- The part covers the front half of a pavement robot's left wheel and the shell's foot beside a lift.
- Datum: wheel axle, 150 mm above the ground; distances out from the robot's middle.
- Tyre: 300 x 95 mm, centred 254 out.
- Wheel cover behind, meeting it at the axle plane: flat at 332 out up to 341 high, then through 311 out, 356 high.
- Panels above 380 high; their front face is 167 ahead.
- The lift's arm carrier passes up and down inboard, reaching 162 out and 235 ahead.
- Frame upright: front face 85 ahead, 190 out, slot for M5.
- Guard rail below: top 133 high, 327 out; M3 screws come up through it 50 and 140 ahead.
- Edge strip, 19 high and 5 thick: bonded under the nose's hem, top 135 high.
- Nothing beyond 250 ahead.
- Splash and knocks; no weight to carry.
- One yearly.

A wheel arch that blends into a flat tower face is a free-form shape. At one a year I print it in PA12 powder, with a 3 mm wall and flanges 12 mm deep for bonding and stiffness.

The crown is lofted round the axle. It starts as the wheel cover's ledge and becomes a round nose of 218 mm radius, which leaves 218 - 3 - 150 = 65 mm over the tyre for thrown grit. On the inboard side the nose is cut flat at 172 mm, 10 mm clear of the passing arm carrier. The tower face ends at 168 mm with a bevelled edge, 6 mm clear.

Three points hold it. A boss 82 mm long reaches back to the upright and hides an M5 screw. Two feet stand on the guard rail and take M3 inserts, so a knock on the outer edge goes into the rail. The rest of the hem stays 2 mm above it.

CAD program (CadQuery, mm):

```python
"""Left fender. The origin lies on the ground under the axle, in the robot's middle: x points out to the left, -y ahead and z up."""

import math
import cadquery as cq

CLEAR = 5.5  # ISO 273 medium
BAR = 20
HALF = BAR / 2
FRAME_X, GUARD_X = 190, 327  # the side frames; the rails outside the wheels
BASE_Z = 123
FRONT_Y = -75
AXLE_Z = 150
WALL, FLANGE, BOSS, BOSS_BORE, BOSS_FLOOR = 3, 12, 15, 10.5, 5
HEM, ROOF, SIDE, BACK = 135, 1040, 238, 483
FRONT_R = 36
FACE_Y = -167
ARCH_X = 332
FENDER_IN = 172
LEDGE = [(342, 181), (332, 191), (311, 206), (285, 219), (261, 236), (246, 260), (239, 286), (235, 315)]
LEDGE_IN = [(205, 290), (183, 245), (162, 200)]
CROWN = [(342, 181), (332, 191), (311, 205), (285, 214), (271, 217), (258, 218), (246, 217), (235, 215)]
CROWN_IN = [(213, 207), (190, 191), (162, 158)]
FADE = 60  # degrees round the axle in which the ledge becomes the fender
SLOT_FROM = 93
SLOT_TO = 168
SLOT_TOP = 1000
SEAM_Z = 380
FENDER_FEET = (-140, -50)  # screws up through the guard rail
TOWER_SCREW = 276


def block(x0, x1, y0, y1, z0, z1):
    return cq.Workplane(origin=(x0, y0, z0)).box(x1 - x0, y1 - y0, z1 - z0, centered=False)


def inset(points, t):
    lengths = [0.0]
    for p, q in zip(points, points[1:]):
        lengths.append(lengths[-1] + math.dist(p, q))
    curve = cq.Edge.makeSpline([cq.Vector(*p) for p in points], parameters=lengths)
    ways = [curve.tangentAt(u, mode="parameter") for u in lengths]
    return [(x - t * way.y, r + t * way.x) for (x, r), way in zip(points, ways)]


def hull(t):
    """The upper body: upright sides and a flat face with rounded edges."""
    body = block(t - SIDE, SIDE - t, FACE_Y + t, BACK - t, 0, ROOF)
    return body.edges("|Z and <Y").fillet(FRONT_R - t)


def crown_at(share, t):
    """A section through the axle, between the fender's (share 0) and the ledge's (share 1): its outer and its inner curve."""
    plain, ledge = inset(CROWN + CROWN_IN, t), inset(LEDGE, t) + [(x, r - 3 * t) for x, r in LEDGE_IN]
    points = [(u + (p - u) * share, v + (q - v) * share) for (u, v), (p, q) in zip(plain, ledge)]
    return points[:len(CROWN)], points[len(CROWN) - 1:]


def fender(t):
    """Lofted round the axle from the ledge down to the hem, and cut flat on both sides."""
    sections = []
    for angle in range(0, 106, 5):
        outer, inner = crown_at(math.cos(math.pi / 2 * min(angle / FADE, 1)) ** 2, t)
        section = (
            cq.Workplane()
            .spline(outer)
            .spline(inner)
            .lineTo(inner[-1][0], 100)
            .lineTo(outer[0][0], 100)
            .close()
        )
        sections.append(section.val().moved(cq.Location((0, 0, AXLE_Z), (1, 0, 0), 90 + angle)))
    return (
        cq.Workplane(obj=cq.Solid.makeLoft(sections))
        .union(block(FENDER_IN - 4, ARCH_X + 4, -105, 0, HEM - 20, AXLE_Z + 105))
        .intersect(block(FENDER_IN + t, ARCH_X - t, -300, 0, HEM - 10, 600))
    )


def nose(t):
    return hull(t).union(fender(t))


def grown(t):
    return block(SLOT_TO - 9 - t, 400 + t, -300 - t, t, HEM - t, SEAM_Z + t)


def lift_slot(t):
    """The slot in the tower's face, with a bevelled mouth."""
    if t:
        steps = [(FACE_Y - 60, 2 * t), (FACE_Y + 30, 2 * t)]
    else:
        steps = [(FACE_Y - 60, 4), (FACE_Y - 1, 4), (FACE_Y + 3, 0), (FACE_Y + 30, 0)]
    points = [(SLOT_TO + more, y) for y, more in steps] + [(SLOT_FROM - more, y) for y, more in reversed(steps)]
    return cq.Workplane().polyline(points).close().extrude(SLOT_TOP)


def tower_rod(d, start, length):
    """A rod ahead from the tower's frame, along its screw"""
    return cq.Workplane("XZ", origin=(FRAME_X, FRONT_Y - HALF - start, TOWER_SCREW)).circle(d / 2).extrude(length)


# A wall with a flange along every edge
boss = tower_rod(BOSS, 0, 200)
room = nose(WALL).intersect(grown(-WALL)).cut(boss).cut(lift_slot(WALL))
core = nose(FLANGE).intersect(grown(2)).cut(boss)
part = (
    nose(0)
    .intersect(grown(0))
    .cut(room)
    .cut(core)
    .cut(lift_slot(0))
    .cut(tower_rod(CLEAR, 0, BOSS_FLOOR))
    .cut(tower_rod(BOSS_BORE, BOSS_FLOOR, 200))
)
part = cq.Workplane(obj=max(part.solids().vals(), key=lambda solid: solid.Volume()))

# The two feet that stand on the guard rail
foot_z = BASE_Z + HALF
for y in FENDER_FEET:
    part = part.union(block(GUARD_X - 6, ARCH_X - 0.5, y - 6, y + 6, foot_z, foot_z + 14))
part = part.cut(
    cq.Workplane(origin=(0, 0, foot_z)).pushPoints([(GUARD_X, y) for y in FENDER_FEET]).circle(4 / 2).extrude(8)
)

result = part
```
